We need the pressure tube of a pneumatic cylinder, 10,000 a year. A piston with a 50 mm rubber seal (50.8 mm when free) runs in it at up to 800 mm/s. The piston's rim is 20.5 mm wide and travels 50.5 mm.

A cap closes each end. Measured from the cap's flat face, a 49.96 mm pilot enters the tube by 3.5 mm, a seal of 50.8 mm free diameter sits 4.7 mm in, and the piston stops 8.5 mm in. The caps are clamped on the tube's ends with up to 28 kN when hot. A small slot in each cap's face takes about 8 mm² from the bearing area.

Four tie rods of 5.3 mm pass outside, centred on a 47 mm square. Pressure is 10 bar, with 15 bar at proof; temperature -20 to 70 °C. A switch outside must be able to sense a magnet in the piston.

The length follows from the stack: 50.5 + 20.5 + 2 x 8.5 = 88 mm. Drawn 6063-T6 tube comes close to size and doesn't screen the magnet. It is sawn, faced square, honed and hard anodised, which gives the seal a hard track. A layer of 0.03 mm closes the bore by about as much and roughens it a little, so it is honed that much over size and finer than Ra 0.4. Once anodised, the bore is 50 H8 (+0.039/0), which leaves the 49.96 mm pilot its play, with Ra 0.4 or finer.

The clamp sets the wall, not the air. At 15 bar a 2.5 mm wall sees 1.5 x 25 / 2.5 = 15 MPa. Each end opens to 51.6 mm over 1.5 mm, so that seals of 50.8 mm enter without being cut. This leaves a land of 285 mm², or 277 over the cap's slot: 28,000 / 277 = 101 MPa, below the alloy's yield of about 170. A 1.5 mm wall would leave 115 mm² and 243 MPa.

The outside is 55 mm, which clears the tie rods by 3 mm. The lead-in ends before the pilot does, so the pilot still centres in the honed bore.

The model, in OpenSCAD:

```openscad
// Barrel. z = 0 is the middle of its length; the caps' flat faces bear on its ends, at z = -44 and 44.

$fn = 96;

BORE = 50;
STROKE = 50;
BARREL_D = 55;
BARREL_L = 38 + STROKE;
BARREL_LEAD = 0.8;  // lead-in for the piston seal and the gaskets
BARREL_LEAD_L = 1.5;

end = BARREL_L / 2;

// (radius, z) points, followed by their mirror image in z = 0.
function both_ways(points) = concat(
    points,
    [for (i = [len(points) - 1 : -1 : 0]) if (points[i][1] != 0) [points[i][0], -points[i][1]]]
);

rotate_extrude()
    polygon(both_ways([
        [BORE / 2, end - BARREL_LEAD_L],
        [BORE / 2 + BARREL_LEAD, end],
        [BARREL_D / 2, end]
    ]));
```
